Copper wire of 0.71 mm is wound tightly round the teeth of a laminated stator. Something must keep it off the sharp edges at each end of the stack, and that is your part. It is bonded to the end face before winding.

The stack is 88 mm outside with a 67 mm bore. It has 36 teeth with parallel sides, 2.3 mm wide, the first at 0°. Slot bottoms reach radius 42.3 mm; at the bore the teeth widen into shoes, 0.7 mm deep at their tips and 1.3 mm at the tooth, with openings of 1.6 mm for the winding needle. Paper 0.1 mm thick lines the sides of the teeth, up to the outer face of your part. One end of the stack rests on a housing shoulder that begins at 86 mm diameter, and nothing may come between them.

The motor runs on 48 V, and its controller takes the current back once the winding's thermistor reads 85 °C. A peak of 2 s can heat the copper some 15 °C further. One part goes on each end, so we need 10,000 a year.

At 48 V almost any film insulates; what matters is that wire pulled tight over a stamped edge doesn't cut through. PET film of 0.5 mm gives that cushion and stands about 120 °C, where the copper reaches some 100 °C in a peak.

The part is flat, so it is cut from sheet by laser. A steel-rule die won't do: its rules are about 0.7 mm thick, and along the rim they would have to stand 0.6 mm apart. It has the same teeth, shoes and slot openings as the stack, so it covers every tooth and leaves the needle's way free. It ends flush with the tooth's sides; where the wire turns down into the slot, the slot paper keeps it off the iron.

Only the outside differs. It is 85.8 mm, so the film stays inside the housing's shoulder and the iron itself rests there. This leaves a rim of just 0.6 mm behind the slot corners to hold 36 teeth together. The film is limp until it is bonded to the stack, so it has to be laid on with care. Both ends use the same piece.

The model, in build123d:

```python
"""End insulator."""

import math
from build123d import *

STATOR_BORE = 67
SLOTS, TOOTH_W, SHOE_T, SLOT_OPENING, YOKE_R = 36, 2.3, 1, 1.6, 42.3
INSULATOR_D, INSULATOR_T = 85.8, 0.5


def polar(radius, angle):
    return radius * math.cos(math.radians(angle)), radius * math.sin(math.radians(angle))


def slot_corners():
    """One slot of the stator, on the x axis, between two teeth with parallel sides."""
    def on_tooth(r):
        return polar(r, 180 / SLOTS - math.degrees(math.asin(TOOTH_W / 2 / r)))

    bore = STATOR_BORE / 2
    side = [(bore - 1, SLOT_OPENING / 2), (bore + SHOE_T * 0.7, SLOT_OPENING / 2), on_tooth(bore + SHOE_T + 0.3), on_tooth(YOKE_R)]
    return side + [(x, -y) for x, y in reversed(side)]


outside = INSULATOR_D
thickness = INSULATOR_T

with BuildPart() as sheet:
    with BuildSketch():
        Circle(outside / 2)
        Circle(STATOR_BORE / 2, mode=Mode.SUBTRACT)
        with PolarLocations(0, SLOTS, 180 / SLOTS):
            Polygon(*slot_corners()[::-1], align=None, mode=Mode.SUBTRACT)
    extrude(amount=thickness)

result = sheet.part
```
